Waste wax from a tissue processor drains through a hose, then through this spout into a tray below. Datum: top face of the steel sheet that holds the spout upright; z up.

- The sheet is 1.5 mm thick and has an 8.05 mm hole, in a tongue 24 mm wide that joins the rest of the sheet 35 mm from the hole.
- Above it, a hose with a 7 mm bore, in a sleeve that heats it to up to 65 °C, is pushed on by 15 mm and held by a spring clip 6 mm wide.
- Below it, from z = -28 to z = -10, a heating cuff 18 mm long grips the spout on a 7.8 mm bore and keeps it at up to 65 °C.
- The tray's runner slides past underneath, with its top at z = -37.5. Nothing may touch it.
- The wax comes from a 6 mm port and runs by gravity and at most 0.05 bar; it must not set on the way.
- It carries traces of xylene.
- 600 a year.

Wax that sets in the spout would block the drain, so the spout must carry heat and must not narrow the flow. A piece of copper tube does both, and xylene doesn't attack it. It is sawn to length and silver-brazed into the sheet, with a fillet all round.

Stainless 304 tube would be too cold at the sheet. 304 conducts only 15 W/(m·K), so the 8.5 mm of tube between cuff and sheet would resist heat by 26 K/W, while the steel tongue and the sheet behind it shed it at about 20 K/W. With the cuff at 65 °C and the air at 25 °C, the tube there would reach 25 + 40 × 20 / 46 = 42 °C, and the heated hose would add about 4 °C. Paraffin wax sets at about 56 °C, so wax that stayed there could block the drain. Copper conducts about 340 W/(m·K), so the same 8.5 mm resist heat by only 1.1 K/W, and the tube there reaches 25 + 40 × 20 / 21.1 = 63 °C. This takes about 2 W of the cuff's 6 W.

The tube is 8 mm outside with a 1 mm wall. The outside fits the sheet's hole, and stretches the hose by 1 mm for a tight seat. The bore of 6 mm equals that of the port.

The length of 54 mm is the sum of what sits on it:

- 20 mm stand above the sheet: 15 mm for the hose, and 5 mm that keep its end clear of the sheet.
- 34 mm reach down to the lower end. The 18 mm cuff fits there with 14.5 mm of bare tube to spare.

The lower end stays 3.5 mm above the runner, so the tray can be drawn out without touching it.

The part in CadQuery (millimetres):

```python
"""Wax spout, a copper tube. z = 0 is its lower end, 34 mm below the top face of the sheet."""

import cadquery as cq

TUBE_D = 8
TUBE_WALL = 1
SPOUT_L = 54

length = SPOUT_L
bore = TUBE_D - 2 * TUBE_WALL
outside = TUBE_D

result = cq.Workplane("XY").circle(outside / 2).circle(bore / 2).extrude(length)
```
